- The tool of a take-out robot swings through 90 degrees on this pin, every cycle, without lubrication.
- Datum: the middle of the wrist body, on the pivot's axis.
- Body: aluminium, 38 mm wide, with a 22 mm slot in the middle. Both walls have an 8 mm H7 hole. On one side the outer face has a recess 14.5 mm across and 2.5 deep.
- Hub in the slot: turns on two dry bushes of 8 mm bore and 7.5 mm length, centred 7 mm either side of the datum.
- In the other wall, 15 mm from the datum, an M4 set screw points at the pin's axis.
- Load: up to 3.7 kN across the pin, of which the bush on the recess's side takes up to 2.9 kN.
- The pin must neither turn nor wander, and nothing may stand out from the body.
- 400 a year.

Dry bushes want a smooth, hard-wearing shaft that stands still, so the pin is turned from C45 and ground to 7.97 mm. It slides through both walls and leaves the bushes a little play.

The harder pressed bush puts 2.9 kN on the pin. The wall beside it carries 2.5 kN of that, with its middle 6.6 mm away. That is 16.5 N m, or about 330 MPa in bending, which bright-drawn C45 carries. Plain S235 would yield.

The pin is 38 mm long, as wide as the body. A head 13.5 mm across and 2.5 thick fills the recess and ends flush, so the pin can't go through. At the other end a flat 5 mm long and about 0.5 mm deep takes the set screw. The flat stops the pin from turning, and its ends stop it from sliding back out. It also keeps any burr from the screw below the ground surface, so the pin still pulls out for a change of bushes.

CAD program (CadQuery, mm):

```python
"""Pivot pin. Its head stops it on one side of the body, and a set screw bears on its flat in the other."""

import cadquery as cq

BUSH = (8, 10, 7.5, 15, 1)  # bore, outside, length, flange, its thickness
PIVOT_PLAY, PIVOT_HEAD, PIVOT_FLAT, PIVOT_SCREW_X = 0.03, (13.5, 2.5), (5, 3.5), -15
WRIST_W = 38

r, half, (head, thick), (wide, flat) = (BUSH[0] - PIVOT_PLAY) / 2, WRIST_W / 2, PIVOT_HEAD, PIVOT_FLAT

pin = (
    cq.Workplane("XZ")
    .polyline([(0, -half), (r - 0.5, -half), (r, 0.5 - half), (r, half - thick), (head / 2, half - thick), (head / 2, half - 0.5), (head / 2 - 0.5, half), (0, half)])
    .close()
    .revolve(360, (0, 0), (0, 1))
    .cut(
        cq.Workplane("XY", origin=(0, flat, PIVOT_SCREW_X))
        .box(2 * r, r, wide, centered=(True, False, True))
    )
)

result = pin
```
